Five identical pins hold together the linkage of a vacuum gate valve, which makes 250 a year. Each passes through 12 mm holes in two outer plates, 7.5 mm thick and 29.3 mm over their outsides, and at four of the five places a middle piece swings on it with a 12 mm bronze bush, 12 mm long; the fifth pin is a stop. The worst load is 3.8 kN from the middle piece, for 10,000 cycles between services in a vacuum baked at 150 °C; every pin must come out for service, and one rides up inside a 66 mm bore.

At 3.8 kN the pin bends between its outer plates. Their centres lie 10.9 mm from the middle and each half of the bush's load 3 mm, so the moment is 1,900 × 7.9 = 15.0 N·m. On an 11.95 mm pin that is 90 MPa.

Strength is therefore ample, and wear decides the material. I turn the pin from 17-4PH, age it hard and grind it, so that it runs smoothly in the bronze. The diameter leaves 0.05 mm of play in the 12 mm holes.

An 18 mm head, 2.5 mm thick, holds one end. At the other, a groove 1.15 mm wide and 9 mm across its root takes a spring clip, which comes off without harming the pin. From head to groove is 29.7 mm, so the plates keep 0.4 mm of end play.

The whole pin is 36.2 mm long and passes easily inside the 66 mm bore. A 1 mm chamfer leads it through the bushes.

The part in build123d (millimetres):

```python
"""Link pin."""

from build123d import *

PIN = 12
PIN_PLAY = 0.05
HEAD_D = 18
HEAD_H = 2.5
CLIP_D = 9
CLIP_GROOVE = 1.15
PIN_TAIL = 4
LINK_GRIP = 29.7
UP = (Align.CENTER, Align.CENTER, Align.MIN)
DOWN = (Align.CENTER, Align.CENTER, Align.MAX)


def tube(outer, inner, z, height):
    with BuildPart() as p:
        with BuildSketch(Plane.XY.offset(z)):
            Circle(outer / 2)
            Circle(inner / 2, mode=Mode.SUBTRACT)
        extrude(amount=height)
    return p.part


def groove(outer, inner, middle, width):
    add(tube(outer, inner, middle - width / 2, width), mode=Mode.SUBTRACT)


def rim(p, d, *heights):
    """The round edges of one diameter at the given heights."""
    return [e for e in p.edges().filter_by(GeomType.CIRCLE)
            if abs(2 * e.radius - d) < 0.001 and any(abs(e.arc_center.Z - z) < 0.001 for z in heights)]


length = LINK_GRIP + PIN_TAIL
grip = LINK_GRIP
root = CLIP_D
width = CLIP_GROOVE

with BuildPart() as p:
    Cylinder(HEAD_D / 2, HEAD_H, align=DOWN)
    Cylinder((PIN - PIN_PLAY) / 2, length, align=UP)
    chamfer(rim(p, PIN - PIN_PLAY, length), 1)
    groove(PIN, root, grip + width / 2, width)

result = p.part
```
